The thumb drive of a hand exoskeleton hangs from this piece, which slides under a plate and is clamped by hand. Datum: the thumb linkage's lower pivot, x down, y toward the wrist, z outward.

- Plate, 2 mm thick: its underside passes through (−34.9, 36, −3.2), tilted 6° to the y–z plane. Its 4.5 mm slot runs 19° from y toward z. An M4 bolt and wing nut clamp there with 1000 N.
- Thumb frame: face at x = −8, M3 screws at (y, z) = (27, 9.5) and (33, 6.5). Its arm, from z = 15 outward, reaches up to x = −14.2.
- Two brace plates: inner faces at y = 40 and 46, 2 mm pins at (x, z) = (−2, 3) and (6, 9).
- Stay: face y = 46, screw at (−18, 18).
- Drop link: face y = 19, screw at (−26.5, −18.5).
- Cable bracket: face x = −22, screws at (y, z) = (41.5, 12) and (41.5, 25).

The thumb pushes with up to 11.5 N, 80 mm from the bolt. Ten a year.

Seven pieces meet here, the plate's face tilted against all the others, and only ten are needed a year. Printing in PA12 powder makes the tilt free.

The body is a block cut off at the top by the plate's tilted plane. A rib, 19 mm long and 4.1 mm wide, stands 1.5 mm into the slot and keeps the direction while the unit slides. Once clamped, friction has to hold 11.5 × 80 = 920 N mm. At a friction of 0.2 and a mean radius of about 6 mm, the clamp holds 0.2 × 1000 × 6 = 1200 N mm; if it slips, the rib stops the turn within 3°.

The bolt's head sits 6 mm below the top face. Straight on nylon it would dig in, so a 12 mm steel washer lies over it and brings 1000 N down to about 10 MPa. The washer slides in through a slit from the hand's side.

The block is hollow, with 1.5 mm left under the top, and two 4.2 mm holes let the powder out. M3 inserts take the frame's screws. A shelf and two 6 mm lugs reach out to the other neighbours, with pilot holes for tapping screws and sized holes for the brace pins.

The model, in CadQuery:

```python
"""Thumb hanger. Hangs under the thumb plate, keyed in its slot by a rib, and carries the tilted thumb unit."""

from math import cos, radians, sin, tan
import cadquery as cq

PLATE_T = 2
BAR_T = 6
EDGE = 0.3
PIN_D = 2
CLEAR = {2: 2.2, 2.5: 2.7, 3: 3.2, 4: 4.5}
INSERT_D = {2: 3, 2.5: 3.5, 3: 4}
PILOT = 1.7
PILOT_DEPTH = 7.5
PLAY = 0.2
SKIN_T = 1.5
CLAMP_AT = (33.5, 62)
SLOT_TURN = 7
SLOT_W = 4.5
RIB_L = 19
CLAMP_WASHER = (4.3, 12, 1)  # ISO 7093 M4, under the bolt's head: bore, diameter and thickness
THUMB_AT = (49, 33, -38)
THUMB_TILT = (3, 5, 26)
BOLT_SEAT = 6
LUG_T = 6
HANGER_TOP = -50
FRAME_TOP = -8
ARM_X = (-14.2, -7)
HANGER = [(19, -8.5, 1), (32, -10.5, 12), (43, -10.5, 4), (46, -4, 4), (46, 4, 2), (37.5, 6.5, 2), (35, 12, 3), (30, 14, 5), (19, 14, 4)]
HANGER_SHELF, SHELF_X, HANGER_SCREWS = [(31, 2), (46, 2), (46, 29), (37, 29), (31, 14)], -22, [(27, 9.5), (33, 6.5)]
HANGER_ROOM = [(21, -6.2), (25.5, -6.9), (25.5, 2), (35.5, 5.5), (33.5, 10.3), (29.5, 12), (21, 12)]
HANGER_ESCAPES = [-19.5, -32]  # let the powder out
BRACE_Y = 43  # midway between the two brace plates
BRACE_ROOT = [(-2, 3), (6, 9)]
BRACE_TOP = [(-16, 71.5), (-5, 71.5)]
STAY_HOLES = [(-18, 18), BRACE_TOP[0]]
DROP_Y, DROP_HOLES = 19, [(-26.5, -18.5), (-5, -13.7), (3, -13.4)]
BRACKET_FIXINGS = [(41.5, 12), (41.5, 25)]


def grown(points, radius, y, thickness):
    """A plate from y toward +y, whose outline lies one radius outside a polygon of hole centres in (x, z)."""
    return cq.Workplane("XZ", origin=(0, y, 0)).polyline(points).close().offset2D(radius).extrude(-thickness)


def corner_arc(before, corner, after, radius):
    """Start, middle and end of the arc that rounds a corner."""
    back, on = (before - corner).normalized(), (after - corner).normalized()
    half = back.getAngle(on) / 2
    reach = radius / tan(half)
    return corner + back * reach, corner + (back + on).normalized() * (radius / sin(half) - radius), corner + on * reach


def path_arcs(path):
    """The rounded corners of an open path of (x, y, radius)."""
    points = [cq.Vector(p[0], p[1], 0) for p in path]
    return [corner_arc(*points[k - 1:k + 2], path[k][2]) for k in range(1, len(path) - 1)]


def rounded(corners, start, end):
    """A polygon of (y, z, radius), extruded between two heights along x."""
    arcs = path_arcs([corners[-1], *corners, corners[0]])
    outline = cq.Workplane("YZ", origin=(start, 0, 0)).moveTo(arcs[-1][2].x, arcs[-1][2].y)
    for first, middle, last in arcs:
        outline = outline.lineTo(first.x, first.y).threePointArc((middle.x, middle.y), (last.x, last.y))
    return outline.close().extrude(end - start)


def bore(at, along, diameter, depth):
    return cq.Workplane(obj=cq.Solid.makeCylinder(diameter / 2, depth, cq.Vector(at), cq.Vector(along)))


DOWN = (0, 0, -1)
RIGHT = (1, 0, 0)
LEFT = (-1, 0, 0)
BACK = (0, 1, 0)
FORWARD = (0, -1, 0)
THUMB = (
    cq.Location(THUMB_AT)
    * cq.Location((0, 0, 0), (1, 0, 0), THUMB_TILT[0])
    * cq.Location((0, 0, 0), (0, 1, 0), THUMB_TILT[1])
    * cq.Location((0, 0, 0), (0, 0, 1), THUMB_TILT[2])
    * cq.Location((0, 0, 0), (0, 1, 0), 90)
)
SLOT = cq.Location((*CLAMP_AT, 0), (0, 0, 1), 90 + SLOT_TURN)

slot, front = cq.Plane(THUMB.inverse * SLOT), BRACE_Y - BAR_T / 2

hanger = (
    rounded(HANGER, HANGER_TOP, FRAME_TOP)
    .cut(cq.Workplane(slot).rect(200, 200).extrude(50))
    .faces("<X").edges().fillet(0.9)
)
hanger = hanger.union(rounded([(*p, 1.5) for p in HANGER_SHELF], SHELF_X, ARM_X[0] - 0.5))
hanger = hanger.union(grown([*BRACE_ROOT, (-13, 9), (-13, 2)], 3.5, front, BAR_T))
x, z = DROP_HOLES[0]
hanger = hanger.union(grown([(x, z), (x - 1, -4), (x + 2, -4)], 3, DROP_Y, LUG_T))

room = rounded([(*p, 1) for p in HANGER_ROOM], HANGER_TOP, FRAME_TOP - 9)
room = room.cut(cq.Workplane(slot).workplane(offset=-SKIN_T).rect(200, 200).extrude(50))
hanger = hanger.cut(room)
for x in HANGER_ESCAPES:
    hanger = hanger.cut(bore((x, HANGER_ROOM[0][0] + 2.2, 0), DOWN, 4.2, 12))

hanger = hanger.union(cq.Workplane(slot).slot2D(RIB_L, SLOT_W - 2 * PLAY).extrude(PLATE_T - 0.5))
hanger = hanger.cut(bore(slot.toWorldCoords((0, 0, PLATE_T)), slot.zDir * -1, CLEAR[4], 10))
# well for the bolt's head
hanger = hanger.cut(
    cq.Workplane(slot).workplane(offset=-BOLT_SEAT).polygon(6, 2 * 3.65 / cos(radians(30))).extrude(-40)
)
# the washer that spreads the head's load slides in from the hand's side
washer_w = CLAMP_WASHER[1] + 2 * PLAY
hanger = hanger.cut(
    cq.Workplane(slot)
    .workplane(offset=CLAMP_WASHER[2] - BOLT_SEAT)
    .center(0, CLAMP_WASHER[1] / 2)
    .slot2D(CLAMP_WASHER[1] + washer_w, washer_w, 90)
    .extrude(-CLAMP_WASHER[2] - 2 * PLAY)
)

for y, z in HANGER_SCREWS:
    hanger = hanger.cut(bore((FRAME_TOP, y, z), LEFT, INSERT_D[3], PILOT_DEPTH))
for y, z in BRACKET_FIXINGS:
    hanger = hanger.cut(bore((SHELF_X, y, z), RIGHT, PILOT, PILOT_DEPTH))
hanger = (
    hanger.copyWorkplane(cq.Workplane("ZX", origin=(0, front + BAR_T, 0)))
    .pushPoints([(z, x) for x, z in BRACE_ROOT])
    .cskHole(PIN_D, PIN_D + 2 * EDGE, 90, BAR_T)
)
hanger = hanger.cut(bore((STAY_HOLES[0][0], front + BAR_T, STAY_HOLES[0][1]), FORWARD, PILOT, LUG_T))
hanger = hanger.cut(bore((DROP_HOLES[0][0], DROP_Y, DROP_HOLES[0][1]), BACK, PILOT, LUG_T))

result = hanger
```
